Design the piece that hangs a light switch from one lug of a van's dashboard, 150,000 a year, in a dry cab. It is clamped on the end face of the switch's can, which is 24.2 mm across, by a bush with a 7 mm shank and a 17.2 mm head; a 2.1 mm hole through the can's 0.6 mm wall, 6.4 mm from the axis toward the lug, is free for keying. Measured from that end face, an M4 screw through the 1 mm lug meets the piece 19.9 mm back and 17.7 mm from the axis, on a face that leans 10 degrees away from the axis going back, past a base whose edge is 16 mm from the axis from 24.5 mm back; the driver pushes or pulls with 100 N along the axis, and the panel hole steadies the front of the switch.

The offset between axis and screw bends this piece, so strength sets the strip: S355 steel, 14 x 1.5 mm. If it worked alone, 100 N x 16.4 mm over a section modulus of 5.25 mm³ would give 310 MPa, just under the 355 MPa yield. The support at the panel hole is therefore needed.

A progressive die makes it, and zinc plating follows. The leg leans 10 degrees like the lug, and a 15 degree joggle sets the tab further out, 0.9 mm clear of the base's edge. The bends have a 2.5 mm inner radius.

A thread in 1.5 mm would have only two turns. A collar drawn inward doubles this to 3 mm, a little over four turns.

Under the bush the end is a half circle with a 7.1 mm hole. A 2 mm pip, pressed out of the strip, enters the can's hole and stops the bracket turning about the single clamped joint.

CAD program (CadQuery, mm):

```python
"""Bracket.

Z runs along the switch's axis toward the driver, with the can's end face at Z = CAN_H; X points to the lug.
"""

from math import atan2, cos, radians, sin, sqrt
import cadquery as cq

CAN_H = 24.5
CAN_T = 0.6
BRACKET_W, BRACKET_T, BRACKET_BEND = 14, 1.5, 2.5
BRACKET_REACH, SPLAY, JOGGLE = 12.6, 10, 15
LEG, JOGGLE_L, TAB, TAB_CROWN, TAB_CORNER = 13.7, 2.5, 12, 12, 1.5
SCREW_D = 4
SCREW_AT = 5.1
COLLAR_H = 1.5  # drawn from a small pilot hole, for 3 mm of thread
PIP_D, PIP_AT = 2, 6.4  # keys the bracket to the can
BUSH_Z = CAN_H + BRACKET_T
SHANK_HOLE = 7.1


def run(start, *legs):
    """Corners of a line of legs, each a length and a heading."""
    corners = [start]
    for length, heading in legs:
        x, z = corners[-1]
        corners.append((x + length * cos(radians(heading)), z + length * sin(radians(heading))))
    return corners


BRACKET_LINE = run((-BRACKET_W / 2, CAN_H + BRACKET_T / 2), (BRACKET_W / 2 + BRACKET_REACH, 0),
                   (LEG, SPLAY - 90), (JOGGLE_L, SPLAY + JOGGLE - 90), (TAB, SPLAY - 90))
SCREW_X, SCREW_Z = run(BRACKET_LINE[-2], (SCREW_AT, SPLAY - 90), (BRACKET_T / 2, SPLAY))[-1]
SCREW_SEAT = cq.Plane(origin=(SCREW_X, 0, SCREW_Z),
                      xDir=(sin(radians(SPLAY)), 0, -cos(radians(SPLAY))),
                      normal=(cos(radians(SPLAY)), 0, sin(radians(SPLAY))))


def strip(corners, thickness, bend, width):
    """A strip that is bent along a mid-line, with the inner radius bend."""
    headings = [atan2(z1 - z0, x1 - x0) for (x0, z0), (x1, z1) in zip(corners, corners[1:])]
    upper, lower, bends = [], [], []
    for (x, z), before, after in zip(corners, headings[:1] + headings, headings + headings[-1:]):
        mitre = thickness / 2 / cos((after - before) / 2)
        dx = -mitre * sin((before + after) / 2)
        dz = mitre * cos((before + after) / 2)
        upper.append((x + dx, z + dz))
        lower.append((x - dx, z - dz))
        # the inside of the bend is the side that it turns towards
        inner, outer = (upper[-1], lower[-1]) if after > before else (lower[-1], upper[-1])
        bends += [(inner, bend), (outer, bend + thickness)]

    body = cq.Workplane("XZ").polyline(upper + lower[::-1]).close().extrude(width / 2, both=True)
    for (x, z), radius in bends[2:-2]:  # all but the two ends
        corner = cq.selectors.NearestToPointSelector((x, 0, z))
        body = body.edges("|Y").edges(corner).fillet(radius)
    return body


def tab_end():
    """The bracket beyond the screw."""
    shoulder = TAB - SCREW_AT - TAB_CROWN + sqrt(TAB_CROWN**2 - (BRACKET_W / 2) ** 2)
    return (
        cq.Workplane(SCREW_SEAT)
        .moveTo(0, -BRACKET_W / 2)
        .lineTo(shoulder, -BRACKET_W / 2)
        .threePointArc((TAB - SCREW_AT, 0), (shoulder, BRACKET_W / 2))
        .lineTo(0, BRACKET_W / 2)
        .close()
        .extrude(-BRACKET_T)
        .edges(cq.selectors.ParallelDirSelector(SCREW_SEAT.zDir))
        .edges("<Z")
        .fillet(TAB_CORNER)
    )


bracket = strip(BRACKET_LINE, BRACKET_T, BRACKET_BEND, BRACKET_W)

# the tab's end is crowned
bracket = bracket.cut(
    cq.Workplane(SCREW_SEAT)
    .moveTo(TAB / 2, 0)
    .rect(TAB, BRACKET_W)
    .extrude(-BRACKET_T)
    .cut(tab_end())
)

# the end under the bush is a half circle
under_bush = cq.Workplane("XY", origin=(0, 0, CAN_H))
bracket = bracket.cut(
    under_bush.moveTo(-BRACKET_W / 2, 0)
    .rect(BRACKET_W, BRACKET_W)
    .extrude(BRACKET_T)
    .cut(cq.Workplane("XY", origin=(0, 0, CAN_H)).circle(BRACKET_W / 2).extrude(BRACKET_T))
)
bracket = bracket.cut(
    cq.Workplane("XY", origin=(0, 0, CAN_H)).circle(SHANK_HOLE / 2).extrude(BRACKET_T)
)

bracket = bracket.union(
    cq.Workplane("XY", origin=(PIP_AT, 0, CAN_H)).circle(PIP_D / 2).extrude(-CAN_T)
)
bracket = bracket.cut(
    cq.Workplane("XY", origin=(PIP_AT, 0, BUSH_Z)).circle(PIP_D / 2).extrude(-CAN_T)
)

# drawn collar, tapped M4
bracket = bracket.union(
    cq.Workplane(SCREW_SEAT).circle((SCREW_D + BRACKET_T) / 2).extrude(-(BRACKET_T + COLLAR_H))
)
bracket = bracket.cut(
    cq.Workplane(SCREW_SEAT).circle(SCREW_D / 2).extrude(-(BRACKET_T + COLLAR_H))
)

result = bracket
```
